- Function: the right one of two arms that reach forward from a mask aligner's column and carry its exposure optics over the wafer.
- Datum: the column's front face, and the underside of the optics bed.
- Column: a 15 mm aluminium plate, upright, reachable from behind.
- Optics bed: a 15 mm plate whose straight side edge lies against the arm's inner face. It reaches from 39 to 592 mm in front of the column. Its screws must go in from outside.
- A 4 mm cap closes the arm's front end.
- Load: half of about 18 kg of optics, 9 x 9.81 = 88 N, some 300 mm in front of the column. The optics must not sag visibly in the print.
- Room: within 37 mm of the column, the lamp's base plate passes 70 mm above the datum.
- The outer face is in view. Clean room; 50 a year.

This arm is sized for stiffness. I mill it from 6061 plate and anodise it: 558 mm long, 76 mm high and 40 mm wide.

A pocket 32 mm deep and 26 mm high lightens it by 32 x 26 x 493 mm x 2.7 g/cm³ = 1.1 kg. It opens inward and ends 4 mm below the bed, so the bed's seat stays whole and the outer face closed. The section keeps about 1.0 million mm⁴, and the sag is 88 x 300³ / (3 x 69,000 x 1,000,000) = 0.01 mm.

Two M8 bolts from behind the column hold the arm. Optics and own weight give about 36 N m. The upper bolt sits 46 mm above the lower edge, so it sees at most 36,000 / 46 = 780 N.

Four M4 screws for the bed sit 22 mm deep in counterbores, so short screws do. A 1 mm groove runs along the outer face.

CAD program (FreeCAD, mm):

```python
"""Right bar.

The sizes count from the machine's planes: the column's front face is at y = 624, the underside of the optics bed at z = 1582.
The finished piece has its origin on its underside, midway along its length and width: 279 mm in front of the column and
36 mm below the underside of the bed. X points outward, Y to the column and Z up.
"""

import FreeCAD as App
import Part
from FreeCAD import Vector

RIGHT = Vector(1, 0, 0)
FRONT = Vector(0, -1, 0)
BACK = Vector(0, 1, 0)
PITCH = {3: 0.5, 4: 0.7, 5: 0.8, 6: 1, 8: 1.25, 12: 1.75}
CLEARANCE = {3: 3.4, 4: 4.5, 5: 5.5, 6: 6.6, 8: 9, 12: 13.5}
CAP_HEAD = {3: (5.5, 3, 2.5), 4: (7, 4, 3), 5: (8.5, 5, 4), 6: (10, 6, 5), 8: (13, 8, 6), 12: (18, 12, 10)}  # across, high, key

# The bar's place in the machine
X0, X1 = 125, 165
Y0, Y1 = 66, 624
Z0, Z1 = 1546, 1622
XM, YM, ZM = (X0 + X1) / 2, (Y0 + Y1) / 2, (Z0 + Z1) / 2
BED_Z0, BED_Z1 = 1582, 1597

BAR_BOLTS = [Vector(140, Y1, z) for z in (1560, 1592)]
BAR_CAP_SCREWS = [Vector(XM - 11, Y0, ZM + 27), Vector(XM + 11, Y0, ZM - 27)]
BED_SCREWS = [Vector(X0, 336 + (k - 1.5) * 137, (BED_Z0 + BED_Z1) / 2) for k in range(4)]


def block(x, y, z):
    """A box from (from, to) along each axis."""
    return Part.makeBox(x[1] - x[0], y[1] - y[0], z[1] - z[0], Vector(x[0], y[0], z[0]))


def bore(shape, d, ends, points, way):
    """Holes from one end to the other, measured from each point that way."""
    for point in points:
        shape = shape.cut(Part.makeCylinder(d / 2, ends[1] - ends[0], point + way * ends[0], way))
    return shape


def clear(shape, d, points, way, grip, sink):
    """Clearance holes and counterbores for these screws."""
    shape = bore(shape, CLEARANCE[d], (0, grip), points, way)
    return bore(shape, CAP_HEAD[d][0] + 1, (grip, grip + sink), points, way)


def tap(shape, d, points, way, grip, length):
    """Tapped holes for these screws: the thread runs two pitches past the tip and the drill two further."""
    pitch = PITCH[d]
    depth = length - grip + 2 * pitch
    shape = bore(shape, d, (-depth, 0), points, way)
    return bore(shape, d - pitch, (-depth - 2 * pitch, -depth), points, way)


def make_right_bar():
    part = block((X0, X1), (Y0, Y1), (Z0, Z1))

    pocket = block((X0, X1 - 8), (Y0 + 25, Y1 - 40), (Z0 + 6, BED_Z0 - 4))
    pocket = pocket.makeFillet(6, [e for e in pocket.Edges if e.BoundBox.XLength > 1 and e.BoundBox.YLength < 1 and e.BoundBox.ZLength < 1])
    part = part.cut(pocket)  # lightened from the inside

    part = part.cut(block((X1 - 1, X1), (Y0, Y1), (1611 - 0.5, 1611 + 0.5)))
    part = clear(part, 4, BED_SCREWS, RIGHT, grip=18, sink=22)
    part = tap(part, 8, BAR_BOLTS, BACK, grip=15, length=35)
    part = tap(part, 4, BAR_CAP_SCREWS, FRONT, grip=4, length=10)

    # the piece sits about its own origin
    return part.translated(Vector(-XM, -YM, -Z0))


result = make_right_bar()
Part.show(result)
```
